Each side of a lifting tool's handlebar has a box with three pneumatic operators in a row, 48 mm apart, in 22.5 mm holes. Behind them sit valve bodies up to 54 mm across the row, 30 mm along it and 38 mm deep from the inside of the face. A flat lid, 1.9 mm thick, closes the side toward the handlebar and is held by two posts, 9.5 mm thick, that stand inside midway between the operators. A hose gland, M16 with a 24 mm nut, enters at the upper end; a vent plug for a 16.5 mm hole goes in the lower one. The hose's cores must pass behind the valves. Hands push and pull on it all day, indoors. With two on each of 60 tools, 120 are needed a year.

The lid takes one side, so the rest can be a tray folded from a single blank. I laser-cut it from 1.9 mm 5052 aluminium, which folds without cracking, can be welded to the posts and keeps the handlebar light.

With its lid the box measures 160 × 81 × 63.5 mm. Inside it is 59.7 mm wide, for the 54 mm valve, and 77 mm deep, which leaves 39 mm behind the valves for the cores to turn.

The 16.5 mm end holes lie 20 mm behind the middle. There the gland's axis is 21 mm past the valves, and its nut still clears the rear wall. Both ends have the same hole in the same place, so one tray, turned round, serves left and right.

The long walls cover the ends of the short ones, with a gap of 0.2 mm at the corners. At the foot of each corner, where the two bends end, a notch 3.8 mm square stays open; its points are filed round, because hands reach them.

CAD program (CadQuery, mm):

```python
"""Button box. A tray that lies on the side opposite its lid, with z toward the lid; y points out of the buttons' face."""

import cadquery as cq

T2 = 1.9
BOX_W = 63.5
BOX_L = 160
BOX_D = 81
BUTTON_PITCH = 48
BUTTON_HOLE = 22.5
GLAND_OFFSET = -20

x, y, wall, middle = BOX_L / 2 - 2 * T2, BOX_D / 2 - 2 * T2, BOX_W - 3 * T2, BOX_W / 2


def channel(width, bend_length, wall_length):
    """A sheet folded up at both ends of its width along x, with an inner radius of T2; the walls may be longer than the bends."""
    outside, top = width / 2, 2 * T2 + wall
    half = (
        cq.Workplane("XZ")
        .lineTo(outside - 2 * T2, 0)
        .tangentArcPoint((outside, 2 * T2), relative=False)
        .lineTo(outside, top)
        .lineTo(outside - T2, top)
        .lineTo(outside - T2, 2 * T2)
        .tangentArcPoint((outside - 2 * T2, T2), relative=False)
        .lineTo(0, T2)
        .close()
        .extrude(bend_length / 2, both=True)
    )
    flange = cq.Workplane("XY").box(T2, wall_length, wall).translate((outside - T2 / 2, 0, 2 * T2 + wall / 2))
    return half.union(flange).mirror("YZ", union=True)


ends = channel(BOX_L, 2 * y, 2 * (y + T2 - 0.2))
sides = channel(BOX_D, 2 * x, BOX_L).rotate((0, 0, 0), (0, 0, 1), 90)

glands = (
    cq.Workplane("YZ")
    .center(GLAND_OFFSET, middle)
    .circle(16.5 / 2)
    .extrude(BOX_L, both=True)
)
buttons = (
    cq.Workplane("XZ")
    .pushPoints([(k * BUTTON_PITCH, middle) for k in (-1, 0, 1)])
    .circle(BUTTON_HOLE / 2)
    .extrude(-BOX_D)
)

result = ends.union(sides).cut(glands).cut(buttons)
```
